A linear jack tilts each rotor nacelle by pushing on a fixed crank. Please design the pin that joins the two. The jack pushes and pulls with up to 6.7 kN, and its eye swings slowly on the pin through each 90° tilt.

The crank is an aluminium plate 12.7 mm thick with an 11.97 mm hole. Take the plate's face on the jack's side as datum. The jack's eye has a bore of 12.03 mm, is 15.9 mm wide and starts 0.05 mm from that face. It must not slide off, but has to come free when the jack is changed. The gear case stands 26 mm from the face, and in cruise the motor of a swashplate actuator comes to 20.6 mm from it, so nothing may reach that far. The plate's other side is open. It works outdoors behind a cowl. We need ten a year.

The pin stands out from the plate on one side only, so bending decides it. The jack's force acts 8 mm from the plate: 6,700 N x 8 mm on a 12 mm pin gives about 316 MPa. Hardened and tempered 42CrMo4 takes that, and the ground surface suits the swinging eye.

It is turned in one piece. The 12 mm shank is 0.03 mm larger than the crank's hole and is pressed in from the open side, until an 18 mm head, 2.5 mm thick, meets the plate. The head sets the depth, and keeps the pin from being drawn through toward the jack.

A groove for a 12 mm circlip starts 16.1 mm from the datum face, just past the eye, so the jack comes free without disturbing the press fit. In hover the eye has only 10 mm to the gear case, and in cruise under 5 mm to the actuator's motor, too little to slide off the pin. Half-way through the tilt neither stands behind it: with the nacelle propped there, and the jack's other end unscrewed and swung clear of its bracket, the eye slides off. The crank stays in place, as its screws also hold the nacelle on the wing. The groove lies outside the loaded length and costs no bending strength. The tip ends at 19.6 mm, about 6 mm short of the gear case but only 1 mm short of the actuator's motor in cruise, so the pin must not be made longer.

The part in FreeCAD (millimetres):

```python
"""Crank pin. Pressed through the crank up to its head; the jack's eye lies below z = 0."""

import FreeCAD as App
import Part
from FreeCAD import Vector

THICK = 12.7
JACK_EYE = 16
JACK_PIN = 12


def profile(*corners):
    """Half section of a turned piece, from corners (diameter, z) or (diameter, z, chamfer)."""
    points = [Vector(c[0] / 2, 0, c[1]) for c in corners]
    outline = []
    for k, (point, corner) in enumerate(zip(points, corners)):
        near = (points[k - 1], points[(k + 1) % len(points)])
        outline += [point + (other - point).normalize() * corner[2] for other in near] if len(corner) > 2 else [point]
    return Part.Face(Part.makePolygon(outline + outline[:1]))


def turned(*corners):
    return profile(*corners).revolve(Vector(0, 0, 0), Vector(0, 0, 1), 360)


clip, head = -JACK_EYE - 0.1, THICK + 2.5

result = turned((0, clip - 3.5), (JACK_PIN, clip - 3.5, 0.8), (JACK_PIN, clip - 1.1), (11.5, clip - 1.1), (11.5, clip), (JACK_PIN, clip), (JACK_PIN, THICK), (18, THICK), (18, head, 0.5), (0, head))
Part.show(result)
```
